Front landing leg for an 18 kg drone that lands vertically. One piece serves both sides.

Datum: ground z 0, centre line y 0.
- It bolts up against a level pad at z 151.3, 32 mm wide and reaching y ±30, by two M5 bolts at y ±25. Rubber cushions under the nuts let it rock on the pad's ends.
- The thin belly above it is at z 157 at y 46, 159 at y 60, 166 at y 80 and 178 at y 100. It must never be touched.
- Ground contact at least 250 mm each side of the centre.
- The leg carries 9.4 kg of the aircraft and meets the ground level at 0.8 m/s. No lasting bend.
- It slides on grass, gravel and wet decks.
- 50 needed a year.

The landing energy has to go somewhere, and the belly cannot take it, so the leg itself is the spring. A single bar of 7075-T6, 32 x 6 mm, does this without joints. Its high yield, near 500 MPa, is what lets it flex far enough.

Each foot has a stiffness of about 5.8 N/mm. At 0.8 m/s it moves 32 mm and pushes with 186 N. At the bolt hole, the weakest section, that gives 186 x 245 / 152 mm³ = 300 MPa.

The middle is flat to y ±46. From there the bar rises gently to shoulders, staying about 7 mm under the belly at y 60, then sweeps down and out. The feet curl inward and touch at y ±275, so they slide outward on a round back. They slide inward on it too, because the foot is bent through 165°: its end stands 9 mm clear of the ground, and 5 mm at full load. With 135° the last 4 mm would lie flat on the ground and end in a square cut, which the full landing load tips 9° down, and the foot would dig in.

The bar is bent cold. The foot, the tightest bend, has an inside radius of 45 mm, 7.5 thicknesses, so that hard 7075-T6 does not crack. Edges are rounded to 2 mm, and the bar is sprayed.

CAD program (CadQuery, mm):

```python
"""Arch. The origin is at the centre, in the middle of the bar's thickness, 148.3 above the ground."""

import math
import cadquery as cq

ARCH_W = 32
ARCH_T = 6
ARCH_EDGE_R = 2
ARCH_FLAT = 46
ARCH_BENDS = ((19, 100, 6), (-32, 150, 18), (-32, 250, 6),  # from the middle out: degrees, radius, straight after
              (-165, 48, 4))  # the foot: 7.5 thicknesses inside, which 7075-T6 bears cold; the last 30 degrees lift its end off the ground
ARCH_BOLTS = ((0, 25), (0, -25))


def sin(degrees):
    return math.sin(math.radians(degrees))


def cos(degrees):
    return math.cos(math.radians(degrees))


def posts(spots, z0, z1, d):
    """Upright bosses or holes at each x, y."""
    return cq.Workplane("XY", origin=(0, 0, z0)).pushPoints(spots).circle(d / 2).extrude(z1 - z0)


def arch_line():
    """The port half of the arch's middle line, from the centre out."""
    y, z, heading = ARCH_FLAT, 0, 0
    line = cq.Workplane("YZ").moveTo(0, 0).lineTo(y, z)
    for turn, radius, straight in ARCH_BENDS:
        middle, end = [(y + 2 * radius * sin(abs(t) / 2) * cos(heading + t / 2),
                        z + 2 * radius * sin(abs(t) / 2) * sin(heading + t / 2)) for t in (turn / 2, turn)]
        heading += turn
        y, z = end[0] + straight * cos(heading), end[1] + straight * sin(heading)
        line = line.threePointArc(middle, end).lineTo(y, z)
    return line.wire()


section = cq.Sketch().rect(ARCH_W, ARCH_T).vertices().fillet(ARCH_EDGE_R)
half = cq.Workplane("XZ").placeSketch(section).sweep(arch_line(), transition="transformed")
arch = half.mirror("XZ", union=True).cut(posts(ARCH_BOLTS, -ARCH_T, ARCH_T, 5.5))

result = arch
```
